This floor member ties together the casters, sprung drive wheels, battery and body posts of a 60 kg indoor robot, 35 mm above wet-mopped floors. Positions are x/y in mm from a point on the centre line, x forward, each y on both sides: deck posts, M6, 88/105 and -80/105; wheel guide posts with 9 mm spigots, 40/103 and -50/103, of which the front ones locate; caster bridges, M4, 172±10/58 and -140±10/58; further M4 screws for battery hoops -30/77.5 and 76/77.5, battery stops 170/18 and -77/18, hatch bracket 213/26, skirt 214/48 and -139/186, rear panel -196/22, base back -192/56; protruding M3 spacer ends, -140±24/52 and -84/78. Casters swing 46 mm round 172/125 and -140/125. Tyres fill the space beyond y = 126 from x = -83 to 73. A rounded cover, the skirt, ends the room at x = 236; the mouth in its floor is open to y = 177. Cliff sensors at x = 226 to 235, y = 58 to 74 must see straight down to the floor. Yearly need: 100.

Everything lands on one flat level, so one laser-cut sheet does the job, and 100 a year needs no tool. I take S235, 6 mm thick: the M4 threads get one and a half diameters without nuts underneath. If the casters carry all 590 N over their 312 mm spacing, the moment is 46 N m. Between the wheels the plate is 250 mm wide, less two guide holes, about 1,390 mm³, so the stress is 33 MPa.

The sides are open from y = 125 at the wheels, with the front edge at x = 75. The caster bays have a radius of 48 mm, 2 mm more than the swing. Behind the wheels the tail widens into two horns that reach the skirt's rear screws.

The front spigot holes are reamed to 9 mm. The rear ones are 9.4 mm, so that those posts can shift to suit the wheel carrier's pitch before they are tightened. Zinc plating protects it from mop water.

CAD program (FreeCAD, mm):

```python
"""Bottom plate. Open outward at the drive wheels. Its tail carries the rear panel's foot and the skirt's ends."""

import math
import FreeCAD as App
import Part
from FreeCAD import Vector

clearance = {3: 3.4, 4: 4.5, 5: 5.5, 6: 6.6, 10: 10.5}  # holes for screws
wall = 3  # all formed covers
sides = (1, -1)  # left, right
skirt_z = 32
skirt_plan, skirt_back = (8, 236, 242, 3.2, -254, 2.4), -173
skirt_rim = 7
mouth_half = 177
plate_z = skirt_z + wall
plate_t = 6
plate_top = plate_z + plate_t
plate_half, plate_tail = mouth_half - 2, [(-204, 176), (-150, 194), (-128, 194)]  # only the tail's horns are wider than the skirt's mouth
posts = [(x, s * 105) for x in (88, -80) for s in sides]
skirt_screws = [(x, s * y) for x, y in ((214, 48), (-139, 186)) for s in sides]
tail_screws, back_screws = ([(x, s * y) for s in sides] for x, y in ((-196, 22), (-192, 56)))
axle_x = -5
track = 300
carrier_y = track / 2 - 47
guide_pitch = 90
spigot = (9, 5)
spigot_float = 9.4
guides = [(axle_x + t * guide_pitch / 2, s * carrier_y) for s in sides for t in sides]
caster_x = (172, -140)
caster_y = 125
casters = [(x, s * caster_y) for x in caster_x for s in sides]
caster_room = 48
wheel_room = (160, 50)
bridge_bolt = (10, 58)
battery = (208, 120, 128)
battery_x = 48
pad_gap = 3
strap_x = (-30, 76)
strap_t = 2.5
strap_leg = battery[1] / 2 + pad_gap + strap_t  # from the battery's middle to the outside of a leg
strap_screws = [(x, s * (strap_leg + 12)) for x in strap_x for s in sides]
stop_screw = (18, 18)
bracket_x, bracket_screws, cliff_at = 226, [(213, s * 26) for s in sides], (66, 58)
board_x = caster_x[1]
board_holes = (24, 52)
power_board_props = [(56, s * 78) for s in sides]
cut_h = 2 * plate_top  # cutters stand on z = 0 and pass right through the plate


def squircle(angle, n):
    """A point on a unit superellipse: n = 2 is a circle, 4 nearly a square."""
    c, s = math.cos(math.radians(angle)), math.sin(math.radians(angle))
    r = (abs(c) ** n + abs(s) ** n) ** (-1 / n)
    return r * c, r * s


def plan_face(plan, inset=0):
    """A plan outline, inset all round."""
    middle, half, front, full_front, rear, full_back = plan

    def point(angle):
        ahead = math.cos(math.radians(angle)) > 0
        c, s = squircle(angle, full_front if ahead else full_back)
        return Vector(middle + c * (front - middle if ahead else middle - rear), s * half, 0)

    points = [point(a) + Vector(0, 0, inset).cross((point(a + 1) - point(a - 1)).normalize()) for a in range(-180, 180, 6)]
    curve = Part.BSplineCurve()
    curve.interpolate(Points=points, PeriodicFlag=True, Parameters=[float(k) for k in range(61)])
    return Part.Face(Part.Wire([curve.toShape()]))


def rounded(prism, r):
    """An upright prism with its corners rounded."""
    return prism.makeFillet(r, [e for e in prism.Edges if e.BoundBox.ZLength > 1])


def slot(x, y, angle, length, r):
    """A slot cutter that runs from this point at this angle."""
    a, b, c, d = Vector(0, r, 0), Vector(0, -r, 0), Vector(length, -r, 0), Vector(length, r, 0)
    outline = Part.Wire([
        Part.Arc(a, Vector(-r, 0, 0), b).toShape(),
        Part.LineSegment(b, c).toShape(),
        Part.Arc(c, Vector(length + r, 0, 0), d).toShape(),
        Part.LineSegment(d, a).toShape(),
    ])
    cutter = Part.Face(outline).extrude(Vector(0, 0, cut_h))
    cutter.Placement = App.Placement(Vector(x, y, 0), App.Rotation(Vector(0, 0, 1), angle))
    return cutter


def square(x, y, dx, dy):
    return [(x + s * dx, y + t * dy) for s in sides for t in sides]


def holes(places, d):
    """Cutters for through holes at these places."""
    return [Part.makeCylinder(d / 2, cut_h, Vector(x, y, 0)) for x, y in places]


bridge_bolts = [p for x in caster_x for p in square(x, 0, *bridge_bolt)]
board_posts, prop_posts = square(board_x, 0, *board_holes), [(board_x + u, v) for u, v in power_board_props]
battery_stops = [(battery_x + battery[0] / 2, 1), (battery_x - battery[0] / 2 - pad_gap, -1)]  # place, way it faces
stop_screws = [(x + way * stop_screw[0], s * stop_screw[1]) for x, way in battery_stops for s in sides]

plate = plan_face(skirt_plan, skirt_rim).translated(Vector(0, 0, plate_z)).extrude(Vector(0, 0, plate_t))
plate = plate.common(Part.makeBox(600, 2 * plate_half, cut_h, Vector(skirt_back + skirt_rim, -plate_half, 0)))

# room for the drive wheels
wheel_cuts = []
for s in sides:
    middle_y = s * ((track - wheel_room[1]) / 2 + 65)
    box = Part.makeBox(300, 130, cut_h, Vector(axle_x + wheel_room[0] / 2 - 300, middle_y - 65, 0))
    wheel_cuts.append(rounded(box, 5))
plate = plate.cut(wheel_cuts)

# tail
tail_points = [(x, -y) for x, y in plate_tail] + plate_tail[::-1]
tail_wire = Part.makePolygon([Vector(x, y, plate_z) for x, y in tail_points + tail_points[:1]])
tail = rounded(Part.Face(tail_wire).extrude(Vector(0, 0, plate_t)), 5)
plate = plate.fuse(tail).removeSplitter()

# room for the casters and the cliff sensors
room_cuts = holes(casters[2:], 2 * caster_room)
room_cuts += [slot(x, y, math.copysign(38, y), 80, caster_room) for x, y in casters[:2]]
for s in sides:
    box = Part.makeBox(28, 20, cut_h, Vector(bracket_x + 12 - 14, s * cliff_at[0] - 10, 0))
    room_cuts.append(rounded(box, 4))
plate = plate.cut(room_cuts)

plate = plate.cut(holes(posts + board_posts + prop_posts, clearance[6]))
sink = spigot[0] / 2 + 0.5
for places, d in ((guides[::2], spigot[0]), (guides[1::2], spigot_float)):
    plate = plate.cut(holes(places, d))
    plate = plate.cut([Part.makeCone(0, sink, sink, Vector(x, y, plate_top - sink)) for x, y in places])
plate = plate.cut(holes(bridge_bolts + strap_screws + stop_screws + skirt_screws + tail_screws + back_screws + bracket_screws, 4))

result = plate
Part.show(result)
```
